If a centrifuge's lid is let go before its lock has caught, something must push it up again, so that nobody takes it for shut. This part slides upright in a 3.15 mm hole through a round brass block, 16 mm in diameter and lying on its side. From the block's axis, the lid's 2 mm thick striker presses the part's top down to 27 mm, and it must rise 6.5 mm from there and then stop. A coil spring, 4.4 mm outside and 3.5 mm inside, stands on a seat at 6.2 mm and pushes up with about 4 N at most; spilt liquid can run over everything here. Each of the 3,000 machines built a year has one.

A headed pin through the spring does the whole job. I turn it from 304 stainless, since it gets wet.

The shank is 3 mm, which leaves 0.15 mm of play in the hole and fits inside the spring. The head is 5 mm across and 1.5 mm thick. It covers the spring's 4.4 mm and gives the narrow striker a broad target.

A retaining clip below the block ends the upward travel. Pressed down, the top stands 27 mm above the axis and the block's underside lies 8 mm below it. With 6.5 mm of travel, the groove starts 27 + 8 + 6.5 = 41.5 mm below the top. It is 0.7 mm wide and 2.3 mm at the root, for a standard clip.

The pin ends 2 mm below the groove's upper edge, for a total of 43.5 mm, with a small chamfer to lead it into the hole.

CAD program (build123d, mm):

```python
"""Ejector, upright along z. Its top is at z = 0, which lies 27 mm above the block's axis when pressed down."""

from build123d import *

STRIKER_TIP = 77
PIVOT = (0, 50)
PIVOT_BODY = 16
EJECTOR_D, EJECTOR_L, EJECTOR_HEAD, EJECTOR_GROOVE, EJECTOR_LIFT = 3, 43.5, (5, 1.5), (2.3, 0.7), 6.5
EJECTOR_CLIP = STRIKER_TIP - PIVOT[1] + PIVOT_BODY / 2 + EJECTOR_LIFT


def turned(*profile):
    with BuildPart() as body:
        with BuildSketch(Plane.XZ):
            Polygon(*profile, align=None)
        revolve(axis=Axis.Z)
    return body.part


r, (head, high), (root, wide) = EJECTOR_D / 2, EJECTOR_HEAD, EJECTOR_GROOVE

result = turned((0, -EJECTOR_L), (r - 0.3, -EJECTOR_L), (r, 0.3 - EJECTOR_L), (r, -EJECTOR_CLIP - wide), (root / 2, -EJECTOR_CLIP - wide),
              (root / 2, -EJECTOR_CLIP), (r, -EJECTOR_CLIP), (r, -high), (head / 2, -high), (head / 2, 0), (0, 0))
```
